Behind a slip clutch in a robot arm's column, this pinion drives a 72-tooth, module 1 wheel, 5 mm wide, whose axis is 44.5 mm away. Heights are from the gearhead's face. The gearhead's 6 mm shaft reaches 20 mm and centres the pinion through a bush of 7 mm outside and 6 mm length, whose 0.5 mm flange lies between the pinion's end and the clutch hub's floor at 13 mm. Round the pinion lie an M10 x 0.75 locknut at 13.5 to 17.5 mm, disc springs up to 19.9 mm, and a clutch pack up to 30.1 mm, whose 12 mm bores have eight round keys 0.9 mm high. The wheel is at 32 to 37 mm; three more wheels of 74 mm diameter, on the same axis, fill 39 to 58 mm. An 8 mm ball bearing sits at 60 to 65 mm, and a magnet holder's 4 mm stem, 3 mm long, enters the end. The clutch passes 1.5 Nm. Make 100 a year.

Module and centre distance leave 17 teeth. They carry 1.5 Nm / 8.5 mm = 180 N, so I turn and hob the pinion from 16MnCr5 and case-harden it. The teeth are 6 mm wide, 0.5 mm over the wheel on each side.

The shank is 12 mm. It passes the other three wheels with 44.5 - 37 - 6 = 1.5 mm to spare, and lies below the tooth roots, so the hob runs out freely.

Eight round-bottomed flutes, 0.9 mm deep, let the clutch plates slide but not turn. Below them the shaft drops to 10 mm for the locknut's thread.

The first 7.5 mm are bored to 7 mm for the bush, and a 6 mm bore goes on up to 55 mm to save weight. The far journal is 7.99 mm, so its bearing draws off by hand, and has a 4 mm hole for the magnet holder.

CAD program (FreeCAD, mm):

```python
"""Forearm pinion."""

import math
import FreeCAD as App
import Part
from FreeCAD import Vector

LEAD = 0.5  # lead-in of bores, seats and spigots
RUN = 0.04  # running play, taken off the shaft
SLIDE = 0.01  # play of a journal that its bearing is drawn off by hand
NARROW = 5  # width of the ball bearing on the far journal
HEAD_BOSS_Z = 355
UPPER_DECK_Z = 291
LOWER_DECK_Z = 82
BEARING_DECK_Z = 22
CARRIER_STEM = (4, 3)
MODULE = 1
PINION_TEETH = 17
BACKLASH = 0.06
PINION_R = MODULE * (PINION_TEETH + 2) / 2
STATION = 26  # degrees between a drive and the column's long axis
LARGE_MOTOR = dict(gear=(32, 50), motor=(26, 48), encoder=(22, 10), shaft=8, pilot=18, circle=26, pin=(3, 18))
SMALL_MOTOR = dict(gear=(26, 36), motor=(22, 34), encoder=(16, 9), shaft=6, pilot=12, circle=20, pin=(2, 14))
MOTOR_SHAFT_L = 20
CLUTCHES = {"Large": dict(washer=(31, 18), lugs=(6, 6.4), rim=(31, 23), shank=14, thread=(12, 1), journal=12, nut=22),
            "Small": dict(washer=(20, 13), lugs=(4, 4.8), rim=(29.5, 21.5), shank=12, thread=(10, 0.75), journal=8, nut=18)}
FLUTES = 8
FLUTE_R = 2.5
FLUTE_DEPTH = 0.9
LOCKNUT_H = 4
HUB_FLOOR = 13
FRICTION_T, CLUTCH_DISC_T, CLUTCH_PLATE_T = 0.76, 0.61, 2.66
CLUTCH_SPRINGS = {"Large": (28, 12.2, 1, 5.85, 4.5), "Small": (20, 10.2, 0.5, 3.45, 2.4), "Grip": (18, 12, 0.2, 7, 4)}
NEEDLE_L = 10
DRIVES = {"base": ("upper", 270 + STATION, 4), "shoulder": ("upper", 90 - STATION, 4), "elbow": ("upper", 90 + STATION, 3),
          "forearm": ("lower", 90 - STATION, 4), "bend": ("lower", 90 + STATION, 5), "roll": ("lower", 270 - STATION, 4), "grip": ("lower", 270 + STATION, 1)}
LEVELS = {"base": (53, 8), "shoulder": (42.5, 9), "elbow": (34, 7), "forearm": (32, 5), "bend": (39, 5), "roll": (46, 5), "grip": (53, 5)}
PINION_OVER = 0.5
BUSH_FLANGE = 0.5


def polar(r, degrees):
    return r * math.cos(math.radians(degrees)), r * math.sin(math.radians(degrees))


def outline(points):
    """A face through (x, y) corners. A third number rounds the corner by that radius or, if negative, chamfers it."""
    corners = []
    for before, here, after in zip([points[-1], *points], points, [*points[1:], points[0]]):
        p, size = Vector(*here[:2], 0), here[2] if len(here) > 2 else 0
        a, b = (Vector(*before[:2], 0) - p).normalize(), (Vector(*after[:2], 0) - p).normalize()
        half = math.acos(max(-1, min(1, a.dot(b)))) / 2
        if size > 0:
            corners.append([p + a * (size / math.tan(half)), p + (a + b).normalize() * (size * (1 / math.sin(half) - 1)), p + b * (size / math.tan(half))])
        else:
            corners.append([p - a * size, p - b * size] if size else [p])
    edges = []
    for corner, following in zip(corners, [*corners[1:], corners[0]]):
        if len(corner) > 1:
            edges.append((Part.Arc if len(corner) == 3 else Part.LineSegment)(*corner).toShape())
        if (following[0] - corner[-1]).Length > 1e-6:
            edges.append(Part.LineSegment(corner[-1], following[0]).toShape())
    return Part.Face(Part.Wire(edges))


def half_section(*points):
    """The (radius, z) section of a round piece."""
    return outline(list(points)).rotated(Vector(0, 0, 0), Vector(1, 0, 0), 90)


def drilled(d, depth, at, way):
    return Part.makeCylinder(d / 2, depth, at, way)


def tooth_gap(module, teeth, backlash):
    """One gap of a 20 degree involute gear, on +X."""
    pitch, root = module * teeth / 2, module * (teeth / 2 - 1.25)
    base = pitch * math.cos(math.radians(20))
    low, high = max(base, root), pitch + 1.2 * module

    def involute(r):
        return math.sqrt(r * r / base / base - 1) - math.acos(base / r)

    flank = [Vector(*polar(r, math.degrees((math.pi * module / 2 + backlash) / 2 / pitch + involute(r) - involute(pitch))), 0) for r in (low, (2 * low + high) / 3, high)]
    other = [Vector(p.x, -p.y, 0) for p in flank]
    foot = flank[0] * (root / low)
    bottom = Part.makePolygon([other[0], *([Vector(foot.x, -foot.y, 0), foot] if low > root else []), flank[0]])
    return Part.Face(Part.Wire([
        Part.Arc(*flank).toShape(),
        Part.LineSegment(flank[2], other[2]).toShape(),
        Part.Arc(other[2], other[1], other[0]).toShape(),
        *bottom.Edges,
    ]))


def tooth_gaps(teeth, z=0):
    gap = tooth_gap(MODULE, teeth, BACKLASH).translated(Vector(0, 0, z))
    return [gap.rotated(Vector(0, 0, 0), Vector(0, 0, 1), 360 * k / teeth) for k in range(teeth)]


def clutch_size(drive):
    return "Large" if DRIVES[drive][0] == "upper" else "Small"


def motor_for(size):
    return LARGE_MOTOR if size == "Large" else SMALL_MOTOR


PINION_Z = HUB_FLOOR + BUSH_FLANGE


def flutes(size, z, length):
    """The round-bottomed grooves of a pinion's spline."""
    flute = Part.makeCylinder(FLUTE_R, length, Vector(CLUTCHES[size]["shank"] / 2 - FLUTE_DEPTH + FLUTE_R, 0, z))
    return [flute.rotated(Vector(0, 0, 0), Vector(0, 0, 1), 360 * k / FLUTES) for k in range(FLUTES)]


def spring_size(drive):
    return "Grip" if drive == "grip" else clutch_size(drive)


def clutch_pack(drive):
    """Where a drive's pack of plates, washers and discs begins and ends."""
    start, washers = PINION_Z + LOCKNUT_H + CLUTCH_SPRINGS[spring_size(drive)][4], DRIVES[drive][2]
    return start, start + 2 * CLUTCH_PLATE_T + washers * FRICTION_T + (washers - 1) * CLUTCH_DISC_T


def pinion_spline(drive):
    start, end = clutch_pack(drive)
    return start + 0.8, end


def pinion_teeth(drive):
    near, face = LEVELS[drive]
    return near - PINION_OVER, near + face + PINION_OVER


def pinion_journal(drive):
    """Its diameter, and where it begins and ends."""
    if DRIVES[drive][0] == "upper":
        return CLUTCHES["Large"]["journal"] - RUN, HEAD_BOSS_Z - UPPER_DECK_Z - 0.6, HEAD_BOSS_Z - UPPER_DECK_Z + NEEDLE_L
    return CLUTCHES["Small"]["journal"] - SLIDE, LOWER_DECK_Z - BEARING_DECK_Z, LOWER_DECK_Z - BEARING_DECK_Z + NARROW


drive = "forearm"

clutch, bore = CLUTCHES[clutch_size(drive)], motor_for(clutch_size(drive))["shaft"]
thread, shank, spline, (start, end), (d, shoulder, top) = clutch["thread"][0] / 2, clutch["shank"] / 2, pinion_spline(drive), pinion_teeth(drive), pinion_journal(drive)
section = half_section((0, PINION_Z), (thread, PINION_Z, -LEAD), (thread, spline[0]), (shank, spline[0], -0.3), (shank, start, 0.5), (PINION_R, start), (PINION_R, end), (shank, end, 0.5),
                       (shank, shoulder, -0.3), (d / 2, shoulder, 0.5 if DRIVES[drive][0] == "upper" else 0), (d / 2, top, -0.3), (0, top))
part = section.revolve(Vector(0, 0, 0), Vector(0, 0, 1), 360)
part = part.cut([gap.extrude(Vector(0, 0, end - start)) for gap in tooth_gaps(PINION_TEETH, start)])
part = part.cut(flutes(clutch_size(drive), spline[0], spline[1] - spline[0]))
up, down = Vector(0, 0, 1), Vector(0, 0, -1)
part = part.cut(drilled(bore + 1, MOTOR_SHAFT_L + 1 - PINION_Z, Vector(0, 0, PINION_Z), up))
part = part.cut(drilled(bore, shoulder - 5 - PINION_Z, Vector(0, 0, PINION_Z), up))
part = part.cut(drilled(CARRIER_STEM[0], CARRIER_STEM[1] + 0.5, Vector(0, 0, top), down))

result = part.removeSplitter()
Part.show(result)
```
